A robot's sliding door hangs on two toothed belts, one at each side. One belt is driven by a motor, and this part must drive the other in step, or the door hangs crooked. Datum: the robot's middle plane.

- Two self-aligning ball bearings of 8 mm bore, each locked by two set screws, take up 150 to 163 mm each side of the datum. Slots let each be set up to 2 mm higher or lower.
- A toothed pulley for an 8 mm D-shaped shaft, flat 3 mm from its axis, sits from 164 to 180 mm each side. The belt runs at 175.5, on a pitch radius of 9.55 mm.
- The cover leaves 195 mm of room each side.
- The most that the motor's belt can pull is 41 N. The belts may differ by 0.2 mm at most through twist.
- The door moves at 95 mm/s; indoors, under a cover.
- 3,000 a year.

Under load, twist could let the door hang crooked, so I check it first. The torque is at most 41 x 9.55 = 392 N mm. Over the 351 mm between the belts, an 8 mm steel bar turns by 392 x 351 / (80,000 x 402) = 0.0043 rad. At the pulley that is 0.04 mm of belt, a fifth of what is allowed. A plain bar in the bearings' own bore is therefore enough.

I cut it 360 mm long from bright free-cutting bar, so that it ends flush with the pulleys. The drawn surface fits the bearings without grinding, and set screws bite better into soft steel than into hardened. Blackening keeps off rust and adds almost nothing to the diameter.

Each end has a flat 16 mm long, the length of the pulley. Both flats are milled in one set-up, so they lie in line and a key reaches both pulleys' screws from the same side. This does not set the teeth level: a stock pulley's screw may stand anywhere against its teeth, so the belts can start up to half a pitch, 1 mm, apart. The door is levelled at assembly by shifting the bearing beside the belt without a motor, and that belt is then tightened at its lower pulley. The other bearing stays where it keeps the motor's belt tight. Chamfers of 0.5 mm lead the bearings and pulleys on.

The model, in FreeCAD:

```python
"""Cross shaft. Bright bar 8 h9, with a flat for a pulley's set screw at each end."""

import FreeCAD as App
import Part
from FreeCAD import Vector

DOOR_STEP = 14
UPPER, LOWER = "upper", "lower"
DOOR_IN = {UPPER: 0, LOWER: DOOR_STEP}
YOKE_Y = 189
BELT_IN = 13.5
PULLEY_ENDS = (-11.5, 4.5)  # its hub's end and its outer flange, from the belt's middle
SHAFT_D = 8
SHAFT_FLAT = 3
SIDES = (1, -1)


def arm_y(which):
    """Inner face of a yoke's arm."""
    return YOKE_Y - DOOR_IN[which]


def belt_y(which):
    return arm_y(which) - BELT_IN


SHAFT_L, SHAFT_FLAT_L = 2 * (belt_y(UPPER) + PULLEY_ENDS[1]), PULLEY_ENDS[1] - PULLEY_ENDS[0]

shaft = Part.makeCylinder(SHAFT_D / 2, SHAFT_L, Vector(0, 0, -SHAFT_L / 2))
shaft = shaft.makeChamfer(0.5, [e for e in shaft.Edges if isinstance(e.Curve, Part.Circle)])
for side in SIDES:
    z = side * (SHAFT_L - SHAFT_FLAT_L) / 2
    corner = Vector(SHAFT_FLAT, -SHAFT_D / 2, z - SHAFT_FLAT_L / 2)
    shaft = shaft.cut(Part.makeBox(SHAFT_D, SHAFT_D, SHAFT_FLAT_L, corner))

result = shaft
Part.show(result)
```
